To refill the robot's air bottle, someone pushes a hose onto a quick coupling at the front of the deck. I need the part that holds this coupling, four a year.

The coupling is a bulkhead type with an M10 x 1 thread, a 16 mm hexagon in front and a 13 mm nut behind. It points forward, its axis level and 10 mm above the deck. The deck offers two M3 threads, 14 mm behind the coupling's mounting face and 10.5 mm to each side of its axis.

Behind it a laptop tray sits on rubber and can sway 10 mm lengthwise and sideways. At rest, below 20 mm above the deck, its parts keep 14 mm behind the mounting face, or 28 mm to the side of the axis. They hang no lower than 10 mm above the deck; only the rubber mounts stand on it, 29 mm to the side of the axis.

Expect a push of 100 N along the axis.

Four a year justify no tooling, and the job needs only one upright face and one foot. A 30 mm length sawn from standard 20 x 20 x 2 mm aluminium angle gives both, with holes drilled in a jig.

The upright has a 10.2 mm hole, 10 mm above the deck. At that height the nut's corners clear the foot by 0.5 mm and the hexagon's corners clear the deck by 0.8 mm. The foot points backward, under the tray, with two 3.4 mm holes over the deck's threads.

The upright is 2 mm thick, so 12 mm remain to the tray behind it, and 13 mm remain at the side. Both are more than the 10 mm of sway. The foot with its screws' button heads is 3.7 mm high, so the tray sways 6 mm above it.

A push of 100 N acts 9 mm above the middle of the foot's thickness. That is 0.9 N m. Across the foot's two holes the section modulus is 15.5 mm³, which gives 58 N/mm², and 6063-T6 carries that easily.

The part in CadQuery (millimetres):

```python
"""Coupler bracket."""

import cadquery as cq

SIDES = (1, -1)  # left, right
CLEAR = {3: 3.4, 4: 4.5, 5: 5.5, 6: 6.6}
COUPLER_H = 10
COUPLER_ANGLE, COUPLER_ANGLE_L, COUPLER_HOLE = (20, 20, 2), 30, 10.2
COUPLER_SCREWS = [(s * 10.5, 14) for s in SIDES]


def angle_bar(size, length):
    """Along x, its heel on the axis, one leg toward +y and one toward +z."""
    sole, upright, wall = size
    return (
        cq.Workplane("YZ")
        .polyline([(0, 0), (sole, 0), (sole, wall), (wall, wall), (wall, upright), (0, upright)])
        .close()
        .extrude(length / 2, both=True)
    )


def upright_holes(rows, d, deep):
    return cq.Workplane("XZ").pushPoints(rows).circle(d / 2).extrude(-deep)


def sole_holes(rows, d, deep):
    return cq.Workplane("XY").pushPoints(rows).circle(d / 2).extrude(deep)


bracket = (
    angle_bar(COUPLER_ANGLE, COUPLER_ANGLE_L)
    .cut(upright_holes([(0, COUPLER_H)], COUPLER_HOLE, COUPLER_ANGLE[2]))
    .cut(sole_holes(COUPLER_SCREWS, CLEAR[3], COUPLER_ANGLE[2]))
)

result = bracket
```
